- Keeps a conveyor's worm gearmotor from turning round the shaft that it drives.
- Datum: the shaft's axis on the gearbox's mounting face; x along the conveyor, y up.
- Gearbox: 72 mm wide (x ±36), four M4 threads on a 55 mm circle at 45°.
- The conveyor's side rail lies parallel to the gearbox, flat against the part's other face. It has M5 threads at (43, 15) and (43, −15), whose screws come from the gearbox's side.
- An 11 mm shaft passes between them.
- A support eye, 28 mm across, sits at (0, 88) on the gearbox's side.
- Torque 8 N m at peak, and about 2 N m from the motor's overhanging weight.
- Indoor use; 40 a year.

The part lies between two flat faces, so it is a flat plate: 5 mm S235, laser-cut.

The rail bears on one side, so the four gearbox screws must not stand proud. Their M4 heads are countersunk about 2.2 mm deep, which leaves 2.8 mm of metal beneath them.

The rail's two screws sit at x 43, where their heads just clear the gearbox's side. There, 10 N m gives 10 / 0.043 = 230 N, shared by two M5 screws. That is a light load, so the plate's thickness follows from the countersinks rather than from strength.

A 16 mm hole clears the shaft by 2.5 mm all round. Above the gearbox the outline tapers to a lobe of 16 mm radius at y 88. It leaves a 2 mm ledge round the eye for its weld. The plate's other four corners are rounded to 4 mm.

CAD program (build123d, mm):

```python
"""Torque arm."""

from functools import cache
from build123d import *

CUT = Mode.SUBTRACT
CLEAR = {3: 3.4, 4: 4.5, 5: 5.5, 6: 6.6, 8: 9, 10: 11}
RAIL_SLOT = 15
ARM_T, TORQUE_ARM, TORQUE_EYE_R, TORQUE_SCREWS = 5, 88, 16, ((43, RAIL_SLOT), (43, -RAIL_SLOT))
GEARBOX_SCREW_R = 27.5


def sunk_hole(d):
    """A through hole for an ISO 10642 head at each location."""
    CounterSinkHole(CLEAR[d] / 2, 1.12 * d, counter_sink_angle=90)


@cache
def make_torque_arm():
    with BuildPart() as arm:
        with BuildSketch() as plate:
            Polygon((-44, -28), (52, -28), (52, 18), (TORQUE_EYE_R - 2, TORQUE_ARM + 7), (2 - TORQUE_EYE_R, TORQUE_ARM + 7), (-44, 30), align=None)
            fillet(plate.vertices().filter_by_position(Axis.Y, -31, 31), 4)
            with Locations((0, TORQUE_ARM)):
                Circle(TORQUE_EYE_R)
            Circle(8, mode=CUT)
            with Locations(*TORQUE_SCREWS):
                Circle(CLEAR[5] / 2, mode=CUT)
        extrude(amount=ARM_T)
        with Locations((0, 0, ARM_T)), PolarLocations(GEARBOX_SCREW_R, 4, 45):
            sunk_hole(4)
    return arm.part


result = make_torque_arm()
```
